Design the fixed conductor that joins a clamped wire to a fixed contact in a 63 A switch. There are 16 in each, all alike: 800,000 a year.

Measured from the shaft's axis, upper right quarter:
- The contact is a bought rivet with a 3 mm shank, 6.8 mm to the right. Its seat faces up at 18.7.
- The wire is clamped on a vertical face 16 mm to the right by an M5 screw at height 9.5, tightened to 2 N·m.
- A plunger 5 mm thick moves up and down on the centreline.
- A mirrored terminal lies below the axis; keep 7 mm between the two.
- A cam turns inside a wall whose inner face is 12 mm to the right.
- Along the shaft there is 15.2 mm of room.

The seat and the clamping face stand at right angles, so the piece is an L bent from 2 mm strip. The strip is 15 mm wide, the width of the piece, and needs no trimming at the sides. The section is 30 mm², or 24 at the rivet hole, where 63 A makes 2.6 A/mm².

Brass C260 conducts less well than copper but carries a better thread and draws well. The screw pulls with about 2 / (0.2 x 0.005) = 2,000 N, and 2 mm of thread is short for M5. A collar drawn 1.1 mm inward makes it 3.1 mm, nearly four turns. The collar ends 12.9 mm from the axis, short of the inner face of the cam's wall.

The bar stops 3 mm from the centreline, 0.5 clear of the plunger. The leg ends at height 3.6, which leaves 7.2 mm to the terminal below. The bend has a 1.6 mm inner radius.

CAD program (OpenSCAD, mm):

```openscad
// Terminal. Origin on the shaft's axis.

$fn = 96;

TERMINAL_T = 2;
TERMINAL_W = 15;
TERMINAL_BEND = 1.6;
TERMINAL_TOP = 18.7;
TERMINAL_END = 3;
LEG_X = 14;
LEG_END = 3.6;
SCREW_D = 5;
SCREW_Y = 9.5;
COLLAR_H = 1.1;
TIP_X = 6.8;
TIP_SHANK = 3;
LEG_OUT = LEG_X + TERMINAL_T;
COLLAR = SCREW_D + TERMINAL_T;
eps = 0.01;

// quarter arc about the centre of the bend, from angle a to angle b
function bend(r, a, b, n = $fn / 4) =
    [for (i = [0 : n])
        let (t = a + (b - a) * i / n)
        [LEG_X - TERMINAL_BEND + r * cos(t),
         TERMINAL_TOP - TERMINAL_T - TERMINAL_BEND + r * sin(t)]];

module profile() {
    polygon(concat(
        [[TERMINAL_END, TERMINAL_TOP]],
        bend(TERMINAL_BEND + TERMINAL_T, 90, 0),
        [[LEG_OUT, LEG_END], [LEG_X, LEG_END]],
        bend(TERMINAL_BEND, 0, 90),
        [[TERMINAL_END, TERMINAL_TOP - TERMINAL_T]]
    ));
}

difference() {
    union() {
        linear_extrude(TERMINAL_W, center = true)
            profile();
        // drawn collar, tapped M5, nearly four turns long
        translate([LEG_X - COLLAR_H, SCREW_Y, 0])
            rotate([0, 90, 0])
                cylinder(d = COLLAR, h = COLLAR_H + TERMINAL_T / 2);
    }
    translate([LEG_X - COLLAR_H - eps, SCREW_Y, 0])
        rotate([0, 90, 0])
            cylinder(d = SCREW_D, h = TERMINAL_T + COLLAR_H + 2 * eps);
    translate([TIP_X, TERMINAL_TOP, 0])
        rotate([90, 0, 0])
            cylinder(d = TIP_SHANK, h = 2 * TERMINAL_T + 2 * eps, center = true);
}
```
